- Takes the torque of a servo's second gear on to its third wheel. 5,000 a year.
- Turns freely on a hardened 1.6 mm pin. Datum: top of the shim that it stands on, z up; ceiling at z 5.4.
- Driven by a hollow drum whose roof spans z 0 to 1.3. In the roof is a hole with 11 tooth-shaped slots, 3.48 mm across the tips (module 0.3, shift +0.3).
- Drives a wheel with 51 teeth, module 0.3, 20 degrees, shift -0.3, at 9.3 mm centres, face z 3.0 to 5.0.
- 0.38 N m at stall, for moments; a third of that when running, with frequent reversals.
- Play on the pin about 0.02 mm, as it shows at the servo's output.

The slots and the 9.3 mm centres settle the teeth: 11 of module 0.3, shifted by +0.3, with tips at 4.08 mm. The same teeth run the full length. Over the lowest 1.3 mm they are turned down to 3.5 mm, which presses 0.02 tight into the drum's roof; the step stops against its top. As a separate piece, the pinion lets the hob run out at both ends.

At stall the tooth force is 0.38 / 0.00165 = 230 N. On a 2 mm face, with a form factor of about 0.35, that is some 1,100 MPa at the root. Case-hardened 16MnCr5 takes this for moments, not as a steady load.

The bore is 1.62 mm, for 0.02 of play, and leaves 0.55 mm of wall under the teeth. It is reamed soft, and lapped after pressing. The overall length of 5.3 mm leaves 0.1 under the ceiling.

The model, in build123d:

```python
"""Second pinion."""

import math
from typing import NamedTuple
from build123d import *

class Gear(NamedTuple):
    module: float
    teeth: int
    shift: float
    backlash: float = 0.01  # taken off each tooth

    @property
    def tip_d(self):
        return self.module * (self.teeth + 2 + 2 * self.shift)

    @property
    def root_d(self):
        return self.module * (self.teeth - 2.5 + 2 * self.shift)


SECOND_PINION = Gear(0.3, 11, 0.3)
PRESSURE_ANGLE = 20
EDGE = 0.1  # broken edges
TOWER_Z = 30.9
PIN_A_D = 1.6
IDLER_PLAY = 0.02
SHIM_T = 0.2
STUB_D = 3.5
DRUM_TOP = 32.4
DRUM_ROOF_Z = TOWER_Z + SHIM_T
SECOND_PINION_TOP = 36.4


def polar(radius, degrees):
    return radius * math.cos(math.radians(degrees)), radius * math.sin(math.radians(degrees))


def half_tooth(gear, radius):
    """Half the angle, in degrees, that an involute tooth fills at this radius."""
    alpha = math.radians(PRESSURE_ANGLE)
    pitch_r = gear.module * gear.teeth / 2
    thickness = gear.module * (math.pi / 2 + 2 * gear.shift * math.tan(alpha)) - gear.backlash
    here = math.acos(min(1, pitch_r * math.cos(alpha) / radius))
    return math.degrees(thickness / (2 * pitch_r) + math.tan(alpha) - alpha - math.tan(here) + here)


def tooth_gaps(gear):
    """The gaps that the hob cuts; one tooth stands on +X."""
    pitch = 360 / gear.teeth
    foot, top = gear.root_d / 2 + 0.2 * gear.module, gear.tip_d / 2 + 0.05 * gear.module
    radii = [foot + (top - foot) * k / 5 for k in range(6)]
    near = [polar(r, half_tooth(gear, r)) for r in radii]
    far = [polar(r, pitch - half_tooth(gear, r)) for r in radii]
    with BuildSketch() as gap:
        with BuildLine():
            Spline(near)
            Polyline(near[-1], polar(top + gear.module, pitch / 2), far[-1])
            Spline(far)
            ThreePointArc(near[0], polar(gear.root_d / 2, pitch / 2), far[0])
        make_face()
    with BuildSketch() as gaps:
        with PolarLocations(0, gear.teeth):
            add(gap.sketch)
    return gaps.sketch


def section(*corners):
    """Half section of a round piece, from (diameter, height) corners."""
    with BuildSketch(Plane.XZ) as half:
        Polygon(*[(d / 2, z) for d, z in corners], align=None)
    return half.sketch


def pinion_profile(gear, face, stub_d, stub_l):
    """Blank of an idler pinion, its stub on z = 0."""
    top = stub_l + face
    return [(0, 0), (stub_d - 2 * EDGE, 0), (stub_d, EDGE), (stub_d, stub_l), (gear.tip_d, stub_l),
            (gear.tip_d, top - EDGE), (gear.tip_d - 2 * EDGE, top), (0, top)]


SECOND_PINION_BLANK = pinion_profile(SECOND_PINION, SECOND_PINION_TOP - DRUM_TOP, STUB_D, DRUM_TOP - DRUM_ROOF_Z)
gear = SECOND_PINION
blank = SECOND_PINION_BLANK
pin_d = PIN_A_D

with BuildPart() as pinion:
    revolve(section(*blank), Axis.Z)
    extrude(tooth_gaps(gear), amount=blank[-1][1], mode=Mode.SUBTRACT)
    Hole((pin_d + IDLER_PLAY) / 2)
    chamfer(pinion.edges().filter_by(lambda edge: edge.is_closed).group_by(SortBy.LENGTH)[0], EDGE)

result = pinion.part
```
